The frame of a spraying drone is a sandwich of two 2 mm aluminium plates. When the rotors pull, each arm pushes about 2.1 kN into the upper plate along its plane, and the plate could buckle between the arms. Four of these parts hold the plates together there.

- The plates' inner faces are 46 mm apart, and must stay parallel.
- An M5 x 10 screw comes through a 5.5 mm hole in each plate, on one common axis.
- Allow 50 N of push or pull along that axis, a little over 2% of the plate's load, plus the screws' own tension.
- Hoses and cables pass close by, so it should be slim, with no sharp edges.
- Damp air and vibration. 1,600 a year.

Fifty newtons is little; what counts is an exact length and square ends, so that the screws don't bend the thin plates. Turning gives both, from 10 mm bright bar in 6061-T6.

The pillar is 46 mm long. A 4.2 mm hole runs right through, the core size for M5, and is threaded 12 mm deep from each end. A screw reaches 8 mm in after passing the plate, so it never bottoms.

At 10 mm across there are 2.5 mm of metal round the thread. The ends have 0.5 mm chamfers, which leave a 9 mm face. Round the plate's 5.5 mm hole that is 40 mm² of seat, so a screw tension of 2 kN presses on the plate with 50 MPa. The plain round outside has nothing for a cable to catch on.

The model, in OpenSCAD:

```openscad
// Pillar.

$fn = 96;

PITCH = 0.8;
LEAD_IN = 0.5;
ROOT = 46;
PILLAR_D = 10;
PILLAR_THREAD = 12;

// Revolves (radius, z) corners about z.
module turned(profile) {
    rotate_extrude() polygon(profile);
}

r = PILLAR_D / 2;
core = (5 - PITCH) / 2;
end = ROOT / 2;
half = [
    [core, end - PILLAR_THREAD],
    [2.5, end - PILLAR_THREAD],
    [2.5, end],
    [r - LEAD_IN, end],
    [r, end - LEAD_IN]
];

turned(concat(half, [for (i = [len(half) - 1 : -1 : 0]) [half[i][0], -half[i][1]]]));
```
